Job: guide the left edge of a steel coil where it enters a stamping die, and hold it down on a lifting plate. The coil is 2 mm thick stainless.

x is the distance left of the feed's centre line, y the distance after the plate's entry edge. The coil's edge lies at x = 284 mm, but coils up to 1.2 mm wider must pass with 0.25 mm to spare. The guide may take up y = 0 to 250.

A punch comes down through the coil's edge between y = 91 and 121. It reaches out to x = 270, and from y = 109 on to x = 290. Keep at least 5 mm away from it. Around it, a cutting steel reaches out to x = 287 and stands level with the plate's top when the plate is down; don't touch it. From y = 176 to 238, a pad on the plate begins at x = 331.5.

The coil advances 330 mm a stroke, up to 20 times a minute, in drawing oil. Coil ends are threaded in by hand. One guide a year.

The widest coil sets the guiding face: 284 + 1.2 + 0.25 puts it at x = 285.45 mm. A lip reaches 9 mm in from there, so it still covers a coil of nominal width by 7.5 mm.

The punch stands right in the guide's path. A scoop 94 mm long therefore cuts through lip and guiding face, to 21 mm behind the face. Its 25 mm corner radii leave more than 5 mm round the punch. Behind it, 21 mm of body join the two ends, and the back stays 4 mm short of the pad.

The underside is relieved by 0.6 mm to 5 mm behind the face, which clears the cutting steel. Under the lip there are 4 mm for the 2 mm coil. At both ends this room rises to 9 mm and the face opens by 3 mm, to help threading. Behind the punch, at y = 130, lip and face start again with the same lead-in, 12 mm long: over the 94 mm scoop, a coil end only 1° askew drifts 94 × tan 1° = 1.6 mm outward, and would catch on a square edge there.

Raw coil edges wear a guide, so it is O1, milled, hardened and ground. Two M10 screws and two dowels fix it.

The part in CadQuery (millimetres):

```python
"""Left entry guide.

The origin lies on the plate's top, on the guiding face (x = 285.45 in the brief) and at the guide's middle (y = 124).
x runs away from the coil, y back toward the entry, against the brief's y, and z up.
"""

import math

import cadquery as cq

CLEAR, BORE = 11, 18  # M10
CORNER_BEVEL = 3
ROOT_R = 0.5  # inside corners, since the guide is hardened
SIDES = (1, -1)

STRIP_GAP = 4
WITNESS_W = 3
WITNESS_DEPTH = 0.5
SHORT_WITNESS = 6  # the witness groove ends this far beyond the counterbore
GUIDE_H, GUIDE_LEAD, SCOOP_R, GUIDE_WITNESS_TURN = 20, (12, 5), 25, 225
GUIDE_FLARE, GUIDE_RELIEF, GUIDE_POCKET_R = 3, 0.6, 4  # lead-in of the guiding face, room over the cutting steel, and the pockets' corners

length, lip, back = 238, 9, 42
seat, screws = 9, [(28, -103), (28, 103)]
dowel, dowels = 10, [(28, -80), (30, 82)]
scoops = [(-6, 88, 30)]
restart = scoops[0][0]  # behind the punch, lip and guiding face start again here
relief = 5


def span(x0, x1, y0, y1):
    return [(x0, y0), (x1, y0), (x1, y1), (x0, y1)]


def screw_holes(body):
    """Counterbored screw holes and reamed dowel holes through the guide."""
    counterbores = (
        cq.Workplane("XY", origin=(0, 0, seat))
        .pushPoints(screws)
        .circle(BORE / 2)
        .extrude(GUIDE_H - seat)
        .faces("<Z")
        .edges()
        .fillet(ROOT_R)
    )
    clearance = cq.Workplane("XY").pushPoints(screws).circle(CLEAR / 2).extrude(GUIDE_H)
    dowel_holes = cq.Workplane("XY").pushPoints(dowels).circle(dowel / 2).extrude(GUIDE_H)
    return body.cut(clearance).cut(counterbores).cut(dowel_holes)


def short_witnesses():
    """A short groove from each screw tells it from a dowel; GUIDE_WITNESS_TURN is its direction in degrees."""
    reach = BORE / 2 + SHORT_WITNESS - WITNESS_W / 2
    dx = reach / 2 * math.cos(math.radians(GUIDE_WITNESS_TURN))
    dy = reach / 2 * math.sin(math.radians(GUIDE_WITNESS_TURN))
    return (
        cq.Workplane("XY", origin=(0, 0, GUIDE_H))
        .pushPoints([(x + dx, y + dy) for x, y in screws])
        .slot2D(reach + WITNESS_W, WITNESS_W, GUIDE_WITNESS_TURN)
        .extrude(-WITNESS_DEPTH)
    )


def strip_gap():
    """The room under a guide's lip, seen from the strip; it flares at both ends and behind the punch."""
    end, (lead, rise) = length / 2, GUIDE_LEAD
    half = [(end - lead, STRIP_GAP), (end + lead, STRIP_GAP + 2 * rise), (end + lead, -GUIDE_H)]
    # this flare falls back to the plain height within the scoop
    again = [(restart - lead, STRIP_GAP), (restart + lead, STRIP_GAP + 2 * rise), (restart + 3 * lead, STRIP_GAP)]
    return (
        cq.Workplane("YZ")
        .polyline(half + [(-u, z) for u, z in reversed(half)] + again)
        .close()
        .extrude(-lip)
        .faces(">X")
        .edges()
        .fillet(ROOT_R)
    )


def guide_pockets():
    """Under a guide, with their depths: the lead-ins at both ends of the guiding face and behind the punch, and the relief over the cutting steel."""
    end, run, inside = length / 2, GUIDE_LEAD[0], -lip - 2 * GUIDE_POCKET_R
    lead = [(-GUIDE_FLARE, end - 2 * run), (2 * GUIDE_FLARE, end + run), (inside, end + run), (inside, end - 2 * run)]
    pockets = [([(x, way * y) for x, y in lead], STRIP_GAP) for way in SIDES]
    pockets.append(([(x, y - end + restart) for x, y in lead], STRIP_GAP))
    pockets.append((span(inside, relief, -end - run, end + run), GUIDE_RELIEF))
    return pockets


guide = (
    cq.Workplane("XY")
    .center((back - lip) / 2, 0)
    .rect(lip + back, length)
    .extrude(GUIDE_H)
    .edges("|Z")
    .chamfer(CORNER_BEVEL)
    .cut(strip_gap())
)

for points, depth in guide_pockets():
    room = (
        cq.Workplane("XY")
        .polyline(points)
        .close()
        .extrude(depth)
        .edges("|Z")
        .fillet(GUIDE_POCKET_R)
        .faces(">Z")
        .edges()
        .fillet(ROOT_R)
    )
    guide = guide.cut(room)

for y0, y1, depth in scoops:
    radius = min(depth, SCOOP_R)
    scoop = (
        cq.Workplane("XY")
        .polyline(span(-lip - 2 * radius, depth - lip, y0, y1))
        .close()
        .extrude(GUIDE_H)
        .edges("|Z")
        .fillet(radius)
    )
    guide = guide.cut(scoop)

result = screw_holes(guide).cut(short_witnesses())
```
